The suction of a small robot vacuum comes from a flat fan whose motor is sunk into the middle of its impeller. Heights are from the motor's front face, with the shaft pointing up.

- Shaft: smooth, 2 mm, ending at 8 mm.
- Motor housing below: radius 13.9 mm up to 1.4 mm, with two screw heads at radius 8.5 mm up to 3 mm; its brim, radius 30.5 mm, has its top at −9 mm.
- Cover above: inlet radius 18.5 mm; the roof falls from 8.1 mm at the inlet to 5.5 mm at radius 28.6 mm. A guard crosses the inlet at 10.5 mm.
- Spiral wall: nearest at radius 32.5 mm.
- Duty: about 1 l/s at 400 Pa, turning anticlockwise seen from above at 9,000 rpm, with 1.2 N·mm to spend.
- Fine dust passes the filter.
- 200,000 a year; must run smoothly without balancing.

Pressure comes from tip speed, so I take nearly all the radius there is: 30 mm, 2.5 mm short of the spiral's nearest point. At 9,000 rpm the tip runs at 28 m/s, and 1.2 × 28² is about 950 Pa ideal, which leaves room for losses. The real figure needs a test.

Fourteen blades, 1.3 mm thick, sweep back by 28° against the rotation, which keeps the motor's load down. Their tops follow the sloping roof at 1.2 mm.

The middle rises as a hat over the motor. Its inside is at 3.8 mm, 0.8 mm above the screw heads, and the blades stand on a flat rim 1.2 mm thick round its foot. The blades get about 9 to 12 mm of height this way.

I mould it in polypropylene, which is light, so small unevenness matters less. The blind bore is 1.95 mm wide and 6 mm long. It presses onto the shaft and stops at its end.

The part in build123d (millimetres):

```python
"""Impeller. Here z is counted from the floor under the robot: the motor's front face lies at z = 22 (FAN_Z)."""

import math
from build123d import *

DRAFT = 0.8
MOTOR_BORE = 1.95
IMPELLER_R, BLADES, IMPELLER_Z, BLADE_GAP = 30, 14, 15.8, 1.2
VOLUTE_Z = 27.5
FAN_SHAFT_L = 8
FAN_Z = 22
INLET_R, INLET_Z, ROOF_R, ROOF_Z = 18.5, 35, 28.6, 30.1  # the roof rises from the wall's top to the inlet
UP = (Align.CENTER, Align.CENTER, Align.MIN)
CUT = Mode.SUBTRACT


def polar(r, angle):
    return r * math.cos(math.radians(angle)), r * math.sin(math.radians(angle))


def outline(*points, plane=Plane.XY, round_off=()):
    """A closed sketch through the points. A pair of points is an arc through the first to the second; round_off lists (corner, radius)."""
    edges, here = [], points[0]
    for step in (*points[1:], points[0]):
        if isinstance(step[0], tuple):
            edges.append(Edge.make_three_point_arc(here, *step))
            here = step[1]
        elif math.dist(here, step) > 1e-6:
            edges.append(Edge.make_line(here, step))
            here = step
    with BuildSketch(plane) as sketch:
        add(Face(Wire(edges)))
        for corner, radius in round_off:
            fillet(sketch.vertices().sort_by_distance((*corner, 0))[0], radius)
    return sketch.sketch


def turned(*points, at=(0, 0), round_off=(), mode=Mode.ADD):
    """Revolves a profile of (radius, z) about the upright through at."""
    revolve(outline(*points, plane=Plane.XZ, round_off=round_off).moved(Pos(*at)), Axis((*at, 0), (0, 0, 1)), mode=mode)


def prism(sketch, z0, z1, draft=DRAFT, mode=Mode.ADD):
    """Extrudes a sketch from z0 to z1, up or down, narrowing by the draft."""
    solids = []
    for face in sketch.faces():
        solid = Solid.extrude(face, (0, 0, abs(z1 - z0)))
        if draft:
            solid = solid.draft([f for f in solid.faces() if abs(f.normal_at().Z) < 0.5], Plane.XY, draft)
        solids.append((solid if z1 > z0 else solid.mirror(Plane.XY)).moved(Pos(0, 0, z0)))
    add(solids, mode=mode)


def post(d, z0, z1, at=((0, 0),), draft=DRAFT, mode=Mode.ADD):
    """Round posts or holes, d across at z0 and narrowing by the draft toward z1."""
    high = abs(z1 - z0)
    radii = (d / 2, d / 2 - high * math.tan(math.radians(draft)))
    with Locations(*[(x, y, min(z0, z1)) for x, y in at]):
        if draft:
            Cone(*radii[:: 1 if z1 > z0 else -1], high, align=UP, mode=mode)
        else:
            Cylinder(d / 2, high, align=UP, mode=mode)


def bore(d, z0, z1, at=((0, 0),), lead=0):
    """Plain holes from z0 to z1, with a lead-in at z0."""
    post(d, z0, z1, at, 0, CUT)
    if lead:
        post(d + 2 * lead, z0, z0 + math.copysign(1.5 * lead, z1 - z0), at, 45, CUT)


back, crown, hub = IMPELLER_Z + 1.2, FAN_Z + 3.8, FAN_Z + FAN_SHAFT_L
with BuildSketch() as blade:
    SlotArc(Edge.make_three_point_arc(polar(19.6, 0), polar(25, -13), polar(IMPELLER_R - 0.9, -28)), 1.3)
with BuildPart() as impeller:
    turned((0, FAN_Z + 2), (2.3, FAN_Z + 2), (2.4, crown), (14.4, crown), (15.3, IMPELLER_Z), (IMPELLER_R, IMPELLER_Z), (IMPELLER_R, back), (16.5, back), (15.6, crown + 1.2),
           (2.4, crown + 1.2), (2.3, hub + 1), (0, hub + 1), round_off=[((14.4, crown), 2), ((15.6, crown + 1.2), 3.2)])
    for k in range(BLADES):
        prism(blade.sketch.moved(Rot(0, 0, k * 360 / BLADES)), back, ROOF_Z, 0.8)
    turned((INLET_R, ROOF_Z - BLADE_GAP), (ROOF_R, VOLUTE_Z - BLADE_GAP), (IMPELLER_R, VOLUTE_Z - BLADE_GAP), (IMPELLER_R, INLET_Z), (INLET_R, INLET_Z), mode=CUT)  # the blades follow the roof
    bore(MOTOR_BORE, FAN_Z + 2, hub, lead=0.25)  # blind: it stops on the shaft's end

result = impeller.part
```
